One half of a robot arm's forearm. It holds the gripper's servo and guides the two jaws. Datum: elbow axis, x forward, y up, z = 0 at mid-width.

- Servo, output forward on y = 0: 12 mm wide, ears from x = 39.6 to 42.1, lower ear screw at y = −8.65. Its pinion starts at x = 50.7.
- Two jaw racks slide along z, 14 mm each, one above and one below the pinion. Each fills x = 50.85 to 56.2 with its back at |y| = 12.3. A flange reaches x = 57.7 between |y| = 10.7 and 12.3. The jaws leave room for guides up to x = 60.1 where |y| is over 8.7.
- A lug on each rack, 1.5 mm high (|y| = 10.8 to 12.3) and 2.5 mm long, points back toward the elbow as far as x = 49.2 and must end the opening: at z = −7.5 for the lower rack, at z = 7.5 for the upper.
- The other half lies against z = 7.5, screwed on at (16.6, 10.8) and (45.2, −11).
- A disc of 16 mm radius turns round the elbow at z = −7.5 to −11.
- When folded, another servo comes up from below: its ear to y = −6 between x = 17 and 19.4, its case to y = −11 as far as x = 35.
- Up to 8.3 N a rack. 100 a year.

The jaws run only as well as their guides, so the guides decide how this piece is made. It is filament printed in PLA on its outer face. Both guides stand upright, with almost the same section in every layer and no support inside.

Each guide is a hooked lip reaching to x = 59.8. It wraps round the rack's flange with 0.15 mm of play a side and keeps the jaw from pulling off forward. A groove behind each rack takes its lug. The lower groove ends at this piece's side plate, which stops that jaw; the upper jaw is stopped by the other half.

The servo slides in against pads 0.15 mm from its side. One screw through the lower ear holds it in a solid chin, which also ties the lower guide to the side plate.

Behind the chin, the lower edge is cut up to y = −4 so that the folded arm clears the other servo. The rear is hollowed to 16.3 mm radius round the elbow's disc. The plate is 3.5 mm thick, with a window.

CAD program (CadQuery, mm):

```python
"""Forearm cage. The brief's datum turned half round y: here the jaws are at -x, and the other half lies against z = -7.5."""

import cadquery as cq

PUSH = 0.15  # a side, round the servo
RUN = 0.2  # spare length in the lugs' grooves, with the jaws shut
SLIDE = 0.3  # between printed faces that pass each other
GUIDE = 0.15  # a side, in the racks' guides
EDGE = 0.4  # off the radius of the bridge screw's boss
BEVEL = 1.5  # round the windows
SCREW_L = 6
PILOT_D = 1.6
PILOT_DEPTH = 6.5
SERVO_L, SERVO_W, SERVO_AXIS = 22.5, 12, 6
EARS_L = 32.5
EAR_T = 2.5
EAR_PITCH = 27.8
SERVO_TOP = 6.6
SERVO_MID = SERVO_AXIS - SERVO_L / 2
NEAR_HOLE = SERVO_MID + EAR_PITCH / 2
POCKET = SERVO_W / 2 + PUSH
MODULE = 1
ADDENDUM = MODULE
GRIP_PINION_TEETH = 12
RACK_LINE = GRIP_PINION_TEETH * MODULE / 2
BOSS_D = 6
LIMB_R, SIDE, PLATE_T = 14.5, 11, 3.5
INSIDE = SIDE - PLATE_T
ELBOW_R = 16
GRIP_SERVO_X, NOSE_X = -39.6, -50.7
CAGE_REAR, CAGE_R, CHIN_X, CHIN_Y = -13.2, 3.5, -37.5, -4
FORE_WINDOW = [(-49.2, 10.6), (-18.3, 10.6), (-20.3, 0.3), (-35.3, 0.3), (-41.3, -3.8)]
FORE_WINDOW_R = [2, 3, 2.2, 6, 2.4]
BRIDGE_FROM, BRIDGE_SCREW, CHIN_SCREW = -22.2, (-16.6, 10.8), (-45.2, -11)
LIP_X = -9.1
FLANGE_X = -7
RACK_X = -5.5
RACK_BACK, FLANGE_Y, HOOK_Y = 12.3, 10.7, 9
LUG_X, LUG_H, LUG_L = 1.5, 1.5, 2.5  # end stop
FORE_EDGE = 0.6
JAW_STROKE = 14


def level(z):
    return cq.Workplane("XY", origin=(0, 0, z))


def span(x0, x1, y0, y1, z, height):
    """A block between limits."""
    return level(z).center((x0 + x1) / 2, (y0 + y1) / 2).rect(abs(x1 - x0), abs(y1 - y0)).extrude(height)


def outline(points, z, height, radii=()):
    """A prism on a polygon, its corners rounded."""
    corners = [cq.Vector(x, y, z) for x, y in points]
    wire = cq.Wire.makePolygon(corners, close=True)
    for corner, radius in zip(corners, radii):
        if radius:
            nearest = min(wire.Vertices(), key=lambda v: (v.Center() - corner).Length)
            wire = wire.fillet2D(radius, [nearest])
    return level(z).add(wire).toPending().extrude(height)


def guides(z, height):
    """The two hooked lips that the racks run in."""
    lip = [(0, LIMB_R), (LIP_X, LIMB_R), (LIP_X, HOOK_Y), (RACK_X - GUIDE, HOOK_Y), (RACK_X - GUIDE, FLANGE_Y - GUIDE), (FLANGE_X - GUIDE, FLANGE_Y - GUIDE), (FLANGE_X - GUIDE, RACK_BACK + GUIDE), (0, RACK_BACK + GUIDE)]
    return [outline([(NOSE_X + x, side * y) for x, y in lip], z, height) for side in (1, -1)]


def stop_groove(side):
    """The groove that a rack's lug runs in; its end stops the open jaw."""
    shut = INSIDE - JAW_STROKE - LUG_L - RUN
    return span(NOSE_X, NOSE_X + LUG_X + SLIDE, side * (RACK_BACK - LUG_H - GUIDE), side * (RACK_BACK + GUIDE), -side * shut, -side * (INSIDE - shut))


def side_view(z, height):
    """The cage's whole outline, with the guides."""
    points = [(NOSE_X, LIMB_R), (CAGE_REAR, LIMB_R), (CAGE_REAR, 3), (-ELBOW_R - 2, CHIN_Y), (CHIN_X, CHIN_Y), (CHIN_X, -LIMB_R), (NOSE_X, -LIMB_R)]
    body = outline(points, z, height, [0, CAGE_R, 0, CAGE_R, CAGE_R, CAGE_R])
    body = body.cut(level(z).circle(ELBOW_R + SLIDE).extrude(height))
    for guide in guides(z, height):
        body = body.union(guide)
    return body


ear, case = GRIP_SERVO_X - EAR_T, GRIP_SERVO_X - SERVO_TOP - PUSH
within = side_view(-INSIDE, 2 * INSIDE)

cage = side_view(INSIDE, PLATE_T).faces(">Z").edges().chamfer(FORE_EDGE)

# holds the servo by its side
rails = (
    span(case, BRIDGE_FROM, -SERVO_AXIS, 0, POCKET, INSIDE - POCKET)
    .union(span(case, BRIDGE_FROM, FORE_WINDOW[0][1], LIMB_R, POCKET, INSIDE - POCKET))
    .intersect(within)
)
cage = cage.union(rails).cut(outline(FORE_WINDOW, POCKET, SIDE - POCKET, FORE_WINDOW_R))
window_edges = cage.faces(">Z").val().innerWires()[0].Edges()
cage = cage.newObject(window_edges).chamfer(BEVEL)

walls = (
    span(NOSE_X, case, HOOK_Y, LIMB_R, -INSIDE, 2 * INSIDE)  # brow
    .union(span(NOSE_X, case, -LIMB_R, -RACK_LINE - ADDENDUM - SLIDE, -INSIDE, 2 * INSIDE))  # chin, with the servo's seat
    .union(span(NOSE_X + 2 * SLIDE, ear, -LIMB_R, -SERVO_AXIS, -INSIDE, 2 * INSIDE))
    .union(span(ear, CHIN_X, -LIMB_R, -SERVO_MID - EARS_L / 2 - SLIDE, -INSIDE, 2 * INSIDE))
    .union(span(BRIDGE_FROM, CAGE_REAR, FORE_WINDOW[0][1], LIMB_R, -INSIDE, 2 * INSIDE))  # bridge behind the servo
    .union(level(-INSIDE).pushPoints([BRIDGE_SCREW]).circle(BOSS_D / 2 - EDGE).extrude(2 * INSIDE))
    .intersect(within)
)
cage = cage.union(walls)
for guide in guides(-INSIDE, 2 * INSIDE):
    cage = cage.union(guide)

cage = cage.cut(stop_groove(1)).cut(stop_groove(-1))
cage = cage.cut(cq.Workplane("YZ", origin=(ear, -NEAR_HOLE, 0)).circle(PILOT_D / 2).extrude(-PILOT_DEPTH))
cage = cage.cut(level(-INSIDE).pushPoints([BRIDGE_SCREW, CHIN_SCREW]).circle(PILOT_D / 2).extrude(SCREW_L))

result = cage
```
